Two drive plates of a rover stand parallel with a chain running between them. This part holds them apart and keeps their bearing bores in line.

Along its axis, from the outer plate's inner face:
- 0 mm: outer plate, 6 mm thick, 12 H7 hole.
- 43 mm: a 1 mm guard sheet (yield 193 MPa) with a 12.5 mm hole, lying on the inner plate.
- 44 mm: inner plate, 6 mm thick, 12 H7 hole.

An M8 bolt passes through everything and clamps it with about 10 kN. The chain pulls up to 1.5 kN between motor and axles, which tries to shift one plate along the other. The runs of a new chain pass more than 20 mm from the axis; as it wears and its idler is drawn down to the end of its slot, the chain's edge comes to about 12 mm from the axis of one spacer. Four are used a side, 96 a year. Dry, dusty surroundings.

A plain tube would space the plates, but the bolt's clearance would let them shift. I turn a spigot on each end instead, 11.95 mm for the 12 H7 holes, so the reamed holes set the alignment.

The spigots are 4 mm long. One enters the outer plate by its full length; the other passes the guard sheet and enters the inner plate by 3 mm. Both ends are the same, so it cannot be fitted the wrong way round. End chamfers of 0.5 mm help them in.

The body is 18 mm in diameter and 43 mm between shoulders, from 6061 bar, with an 8.5 mm bore. It clears the worn chain by almost 3 mm, so it must not grow thicker. The guard sheet is the softest metal that the spacer touches. Between the 17 mm edge of the chamfered shoulder and the sheet's 12.5 mm hole lie 104 mm², so 10 kN presses with 96 MPa, half its yield. The spigot's wall is 1.7 mm, which locates but carries none of the clamp.

The part in FreeCAD (millimetres):

```python
"""Plate spacer. Its spigots hold the two plates' bores in line; the origin is on a shoulder."""

import FreeCAD as App
import Part
from FreeCAD import Vector

SPACER_D = 18
SPACER_L = 43
SPIGOT_D = 12
SPIGOT_L = 4
PILOT_PLAY = 0.05
JOINT_HOLE = 8.5

full_length = SPACER_L + 2 * SPIGOT_L
bottom = Vector(0, 0, -SPIGOT_L)

spacer = Part.makeCylinder(SPACER_D / 2, SPACER_L)
spigots = Part.makeCylinder((SPIGOT_D - PILOT_PLAY) / 2, full_length, bottom)
spacer = spacer.fuse(spigots).removeSplitter()

rims = [e for e in spacer.Edges if isinstance(e.Curve, Part.Circle)]
outer_rims = [
    e for e in rims
    if e.Curve.Radius > SPIGOT_D / 2 or not -1 < e.CenterOfMass.z < SPACER_L + 1
]
spacer = spacer.makeChamfer(0.5, outer_rims)

spacer = spacer.cut(Part.makeCylinder(JOINT_HOLE / 2, full_length + 2, bottom - Vector(0, 0, 1)))

result = spacer
Part.show(result)
```
